An oval panel closes the window of a six-sided plastic column and carries camera, lamp and button. Heights are above the desk, depths forward of the column's axis.

- Recess: upright oval 22.3 x 57.2 mm, centred at 68.1, 1 mm deep; inside it a window about 19.5 mm wide. Lie flush with the column's convex, twisted face.
- Behind the window, two upright ribs 9.7 mm either side of centre have rear edges at depth 19. Fit by one push, without tools.
- Camera rocker: 13.2 mm wide, 13.2 mm radius, axis at height 80.3, depth 23.5. Trunnions 3.4 mm, with 4 mm O-rings to be squeezed to 3.6. It enters from behind.
- Lamp: 2 mm, height 62.
- Button: 12.6 mm, height 50.5; its 14.4 mm flange rests at depth 26.4.
- A 2 mm retainer plate closes the back at depth 21.7, with two 2 x 6 mm screws at height 59, 6.3 mm either side.
- 60,000 a year.

Everything is mounted from behind and the panel then snaps in, so one moulding has to hold the bearings, seats, bosses and catches. PC-ABS suits both the visible face and the flexing hooks.

The oval measures 21.5 x 56.4 mm, which leaves a 0.4 mm gap all round. Its rim is 1 mm thick to fill the recess. Inside the ledge the wall grows to 1.6 mm.

Four hooks, about 1 mm thick and 3.8 mm wide, catch the ribs with 0.5 mm barbs. The skirt is cut away beside each hook so that it can bend. Two slides in the mould form the barbs.

The trunnion seats are slots 3.6 mm wide, open to the back: the camera drops in, its O-rings are squeezed, and the retainer shuts them. The camera's window is 13.7 mm wide. The button's hole is 13.1 mm, for 0.25 mm of play a side, with a flat seat for the flange behind it.

CAD program (build123d, mm):

```python
"""Front panel."""

import functools
import math
from build123d import *

DRAFT = 1.0
RIB_DRAFT = 0.6
RIB = 1.2
SCREW_L = 6
PILOT = 1.6
BOSS = 4.2
TIP_ROOM = 0.6  # under a screw's tip
FIT = 0.15  # play a side where one moulding locates another
COLUMN = [(19.6, 34.6, 18.5), (60, 31.5, 28.2), (100.6, 29.4, 35)]
BULGE, CREASE_R = 1 / 30, 2.2
SHELL_TOP = 101.3
HOOK_RIB_Z, HOOK_RIB_Y = 49, 19.2
PANEL_Z = 68.1
PANEL_L = 56.4
PANEL_W = 21.5
PANEL_T = 1
LEDGE, SKIRT_Y, PANEL_WALL = 1.25, 22.3, 1.6  # only the rim that lies on the shell's ledge is thinner than this wall
HOOK_Z, HOOK_W, BARB = (53.2, 85.6), 3.8, 0.5
CAMERA_Z = 80.3
CAMERA_Y = 23.5
ROCKER_W = 13.2
ROCKER_R = 13.2
TRUNNION_SEAT = 3.6
RETAINER_Y, RETAINER_T, RETAINER_SCREWS = CAMERA_Y - TRUNNION_SEAT / 2, 2, [(6.3, 59), (-6.3, 59)]
LAMP_Z = 62
LAMP_D = 2
BUTTON_Z = 50.5
BUTTON_D = 12.6
BUTTON_SEAT = 26.4
FRONT, SIDE = Plane.XZ, Plane.YZ


def tan(degrees):
    return math.tan(math.radians(degrees))


def drafted(sketch, root, tip, plane=Plane.XY, draft=DRAFT, mode=Mode.ADD):
    """A rib, pad or pocket: the sketch lies at the root, and the sides lean in toward the tip."""
    for face in sketch.faces():
        face = face if face.normal_at().Z > 0 else -face
        solid = Solid.extrude_taper(face, (0, 0, abs(tip - root)), draft) if draft else Solid.extrude(face, (0, 0, abs(tip - root)))
        add((solid if (solid.center().Z > 0) == (tip > root) else solid.mirror(Plane.XY)).moved(plane.offset(root).location), mode=mode)


def posts(spots, d, root, tip, plane=Plane.XY, draft=RIB_DRAFT, mode=Mode.ADD):
    """Round bosses, d across at the tip."""
    high, way = abs(tip - root), plane.z_dir * (1 if root > tip else -1)
    places = [Plane(plane.from_local_coords((x, y, tip)), z_dir=way) for x, y in spots]
    add([Solid.make_cone(d / 2, d / 2 + high * tan(draft), high, p) if draft else Solid.make_cylinder(d / 2, high, p) for p in places], mode=mode)


def holes(spots, d, start, end, plane=Plane.XY):
    posts(spots, d, start, end, plane, 0, Mode.SUBTRACT)


def pilots(spots, mouth, floor, plane=Plane.XY):
    """Drafted holes for the small thread-forming screws."""
    posts(spots, PILOT - 0.1, mouth, floor, plane, DRAFT, Mode.SUBTRACT)


def blocks(*spans):
    """A sketch of rectangles, each from x0 to x1 and from y0 to y1."""
    with BuildSketch(mode=Mode.PRIVATE) as sketch:
        for x0, x1, y0, y1 in spans:
            with Locations(((x0 + x1) / 2, (y0 + y1) / 2)):
                Rectangle(abs(x1 - x0), abs(y1 - y0))
    return sketch.sketch


def outline(points, radius=0):
    with BuildSketch(mode=Mode.PRIVATE) as sketch:
        with BuildLine():
            Polyline(*points, close=True)
        make_face()
        if radius:
            fillet(sketch.vertices(), radius)
    return sketch.sketch


def oval(x, y, width, length):
    """An upright slot."""
    with BuildSketch(mode=Mode.PRIVATE) as sketch:
        with Locations((x, y)):
            SlotOverall(length, width, rotation=90)
    return sketch.sketch


def column_row(z):
    """Radius and bearing of the corners at a height, on the parabola through the three rows."""
    shares = [math.prod((z - other[0]) / (row[0] - other[0]) for other in COLUMN if other is not row) for row in COLUMN]
    return [sum(share * row[k] for share, row in zip(shares, COLUMN)) for k in (1, 2)]


def hexagon(z, inset=0, like=None):
    """The column's section at the height `like`, with bulging faces and round creases, drawn at z."""
    radius, bearing = column_row(z if like is None else like)
    radius -= 1.1 * inset
    middle = radius * (math.cos(math.pi / 6) + BULGE)
    with BuildSketch(mode=Mode.PRIVATE) as section:
        with BuildLine():
            for k in range(6):
                ThreePointArc(*[Vector(0, -r).rotate(Axis.Z, bearing + 60 * k + a) for r, a in ((radius, 0), (middle, 30), (radius, 60))])
        make_face()
        fillet(section.vertices(), CREASE_R)
    return Pos(0, 0, z) * section.sketch


@functools.cache
def column_body(inset=0, low=COLUMN[0][0], high=COLUMN[2][0]):
    with BuildPart() as body:
        loft([hexagon(z, inset) for z in (low, COLUMN[1][0], high)])
    return body.part


def panel_oval(inset):
    return oval(0, PANEL_Z, PANEL_W - 2 * inset, PANEL_L - 2 * inset)


def catch_depth(z):
    """The drafted rear edge of the two ribs that the panel's hooks catch."""
    return HOOK_RIB_Y - (z - HOOK_RIB_Z) * tan(RIB_DRAFT)


def hook_reliefs(side):
    """The room between two barbs and the plate, where the plate's back is flat so that a slide can leave."""
    root = side * (PANEL_W / 2 - LEDGE - 0.05)
    behind = [min(p.Y for p, _ in column_body(PANEL_T).find_intersection_points(Axis((root, 0, z - HOOK_W / 2), (0, 1, 0)))) for z in HOOK_Z]
    return root, blocks(*[(y, FIT + 0.25 - catch_depth(z - HOOK_W / 2), z - HOOK_W / 2, z + HOOK_W / 2) for y, z in zip(behind, HOOK_Z)])


outer, inner = PANEL_W / 2 - LEDGE, PANEL_W / 2 - LEDGE - RIB
with BuildPart() as back:  # all that stands behind the plate
    drafted(panel_oval(LEDGE - 0.1), 32, SKIRT_Y, FRONT)
    drafted(panel_oval(LEDGE + RIB - 0.1), SKIRT_Y, 32, FRONT, mode=Mode.SUBTRACT)
    for z in HOOK_Z:
        drafted(blocks((-12, 12, z - HOOK_W / 2 - 1.1, z + HOOK_W / 2 + 1.1)), SKIRT_Y, 32, FRONT, RIB_DRAFT, Mode.SUBTRACT)
        catch = catch_depth(z - HOOK_W / 2) - FIT
        for side in (-1, 1):
            drafted(blocks((side * (inner + 0.1), side * (outer + 0.1), z - HOOK_W / 2 - 0.1, z + HOOK_W / 2 + 0.1)), 32, catch - 1.8, FRONT, RIB_DRAFT)
            barb = outline([(side * (outer - 0.5), -catch), (side * (outer + FIT + BARB), -catch), (side * (outer + FIT + BARB), 0.3 - catch), (side * (outer - 0.5), 1.8 - catch)])
            drafted(barb, z - HOOK_W / 2 + 0.2, z + HOOK_W / 2 - 0.2, draft=0)
    posts([(0, BUTTON_Z)], 2 * inner - 0.2, 32, BUTTON_SEAT, FRONT, DRAFT)
    posts([(0, LAMP_Z)], 4.6, 32, BUTTON_SEAT, FRONT)
    posts(RETAINER_SCREWS, BOSS, 32, RETAINER_Y, FRONT, DRAFT)
    drafted(blocks(*[(side * (ROCKER_W / 2 + 0.25), side * (inner + 0.5), CAMERA_Z - 3, CAMERA_Z + 2.8) for side in (-1, 1)]), 32, SKIRT_Y, FRONT, RIB_DRAFT)  # round the trunnions
    add(column_body(PANEL_T / 2), mode=Mode.INTERSECT)
with BuildPart() as wall:
    drafted(panel_oval(LEDGE + 0.4), 20, 35, FRONT, 0)
    add(column_body(PANEL_T / 3), mode=Mode.INTERSECT)
    add(column_body(PANEL_WALL), mode=Mode.SUBTRACT)
with BuildPart() as panel:
    drafted(panel_oval(0), 20, 35, FRONT, 0)
    add(column_body(), mode=Mode.INTERSECT)
    add(column_body(PANEL_T), mode=Mode.SUBTRACT)
    add(wall.part)
    add(back.part)
    drafted(oval(0, CAMERA_Z, ROCKER_W + 0.5, 2 * ROCKER_R + 0.4), SKIRT_Y, 32, FRONT, 0, Mode.SUBTRACT)
    with BuildSketch(mode=Mode.PRIVATE) as bearing:  # the trunnions lie in these
        with Locations((-CAMERA_Y, CAMERA_Z)):
            Circle(TRUNNION_SEAT / 2)
        add(blocks((-CAMERA_Y, 0, CAMERA_Z - TRUNNION_SEAT / 2, CAMERA_Z + TRUNNION_SEAT / 2)))
    drafted(bearing.sketch, -12, 12, SIDE, 0, Mode.SUBTRACT)
    for side in (-1, 1):
        root, reliefs = hook_reliefs(side)
        drafted(reliefs & blocks((-32, -SKIRT_Y, 0, SHELL_TOP)), root, side * PANEL_W, SIDE, 0, Mode.SUBTRACT)
    holes([(0, LAMP_Z)], LAMP_D + 0.1, SKIRT_Y, 32, FRONT)
    holes([(0, BUTTON_Z)], BUTTON_D + 0.5, SKIRT_Y, 32, FRONT)
    posts([(0, BUTTON_Z)], BUTTON_D + 0.5, 31, BUTTON_SEAT + 1.6, FRONT, 20, Mode.SUBTRACT)
    pilots(RETAINER_SCREWS, RETAINER_Y, RETAINER_Y - RETAINER_T + SCREW_L + TIP_ROOM, FRONT)

result = panel.part
```
